Between the top plate of a rover's mast and the fork that holds its camera, a fixed base must let the fork turn 90 degrees each way by hand, then be clamped. The mast plate, which is the datum, offers three evenly spaced 5.5 mm holes on a 56 mm circle (one of them, seen from above, a quarter turn anticlockwise from the fork's pin at mid-turn), a central 18 mm opening for a tool from below, and screw heads 4.4 mm high nearby; the fork has a 44 mm round face, a 21.94 mm spigot 16 mm long with an M8 thread in its end, and a 4 mm pin that stands out 4 mm at 16.5 mm radius. Branches push with 150 N at 124 mm above the fork's face, and the camera's cable gland swings 12 mm below that face and needs room for its lead. It stands in the rain, and two are made a year.

The fork must turn, stop and clamp on one axis, so the base is turned from 6061-T6 and only the stop groove is milled.

At 42 mm high it leaves 42 - 12 - 4.4 = 25.6 mm for the lead under the gland. The top is 44 mm across to match the fork, and the body flares to 84 mm at the plate. There the push makes 150 x 166 mm = 25 N m, which three M5 screws hold at under 0.4 kN each. Their threads are blind, 12 mm deep.

A 22 mm bore, 16.5 mm deep, takes the spigot with half a millimetre to spare, so the faces clamp. An M8 screw pulls from below; its head hides in a 16 mm pocket 12 mm deep.

The groove is 4.4 mm wide and 5 mm deep, with 3.3 mm of wall on both sides. Its ends allow for the pin's play, so the pin stops at 90 degrees each way.

The part in FreeCAD (millimetres):

```python
"""Pedestal."""

import math
import FreeCAD as App
import Part
from FreeCAD import Vector

CLEAR = {3: 3.4, 4: 4.5, 5: 5.5, 6: 6.6, 8: 9, 10: 11}
PITCH = {3: 0.5, 4: 0.7, 5: 0.8, 6: 1, 8: 1.25, 10: 1.5, 16: 2}
CORE = {3: 2.5, 4: 3.3, 5: 4.2, 6: 5, 8: 6.8, 10: 8.5}
PEDESTAL_D, PEDESTAL_H, NECK_D, PEDESTAL_CIRCLE = 84, 42, 44, 56
SPIGOT_D, SPIGOT_L, PAN_SCREW_SEAT, PAN_PIN_R, PAN_GROOVE_W, PAN_GROOVE_DEPTH = 22, 16, 12, 16.5, 4.4, 5
PAN_SCREW_ROOM = 16
PEDESTAL_THREAD = 12
PAN_RANGE = 90
DOWN = Vector(0, 0, -1)


def polar(radius, degrees, z=0):
    return Vector(radius * math.cos(math.radians(degrees)), radius * math.sin(math.radians(degrees)), z)


def ring(diameter, count, start=0):
    return [polar(diameter / 2, start + 360 * k / count) for k in range(count)]


def half_section(*corners):
    """The section of a turned piece, through corners (diameter, z) or (diameter, z, chamfer)."""
    spots, points = [Vector(c[0] / 2, 0, c[1]) for c in corners], []
    for k, (corner, spot) in enumerate(zip(corners, spots)):
        sides = (spots[k - 1], spots[(k + 1) % len(spots)])
        points += [spot + (side - spot).normalize() * corner[2] for side in sides] if len(corner) > 2 else [spot]
    return Part.Face(Part.makePolygon(points + [points[0]]))


def turn(*corners):
    return half_section(*corners).revolve(Vector(0, 0, 0), Vector(0, 0, 1), 360)


def holes(diameter, spots, depth):
    return [Part.makeCylinder(diameter / 2, depth, spot) for spot in spots]


def blind_threads(size, depth, places):
    """Tapped so deep, and drilled three pitches deeper."""
    return holes(size, places, depth) + holes(CORE[size], places, depth + 3 * PITCH[size])


def arc_slot(radius, angle, width, z):
    """A round-ended slot along an arc from -angle to angle."""
    inner, outer = radius - width / 2, radius + width / 2
    start_cap = polar(radius, -angle, z) + polar(width / 2, -angle - 90)
    end_cap = polar(radius, angle, z) + polar(width / 2, angle + 90)
    arcs = [
        Part.Arc(polar(outer, -angle, z), polar(outer, 0, z), polar(outer, angle, z)),
        Part.Arc(polar(outer, angle, z), end_cap, polar(inner, angle, z)),
        Part.Arc(polar(inner, angle, z), polar(inner, 0, z), polar(inner, -angle, z)),
        Part.Arc(polar(inner, -angle, z), start_cap, polar(outer, -angle, z)),
    ]
    return Part.Face(Part.Wire([arc.toShape() for arc in arcs]))


PAN_ARC = PAN_RANGE - math.degrees((PAN_GROOVE_W - 4) / 2 / PAN_PIN_R)

seat = PEDESTAL_H - SPIGOT_L - 0.5
pedestal = turn((PAN_SCREW_ROOM, 0, 0.5), (PEDESTAL_D, 0, 0.5), (PEDESTAL_D, 8), (PEDESTAL_D - 12, 20), (NECK_D + 4, PEDESTAL_H - 8), (NECK_D, PEDESTAL_H - 4), (NECK_D, PEDESTAL_H, 0.5),
                (SPIGOT_D, PEDESTAL_H, 0.5), (SPIGOT_D, seat), (CLEAR[8], seat), (CLEAR[8], PAN_SCREW_SEAT), (PAN_SCREW_ROOM, PAN_SCREW_SEAT))
for hole in blind_threads(5, PEDESTAL_THREAD, ring(PEDESTAL_CIRCLE, 3, 90)):
    pedestal = pedestal.cut(hole)
groove = arc_slot(PAN_PIN_R, PAN_ARC, PAN_GROOVE_W, PEDESTAL_H).extrude(DOWN * PAN_GROOVE_DEPTH)
pedestal = pedestal.cut(groove)

result = pedestal
Part.show(result)
```
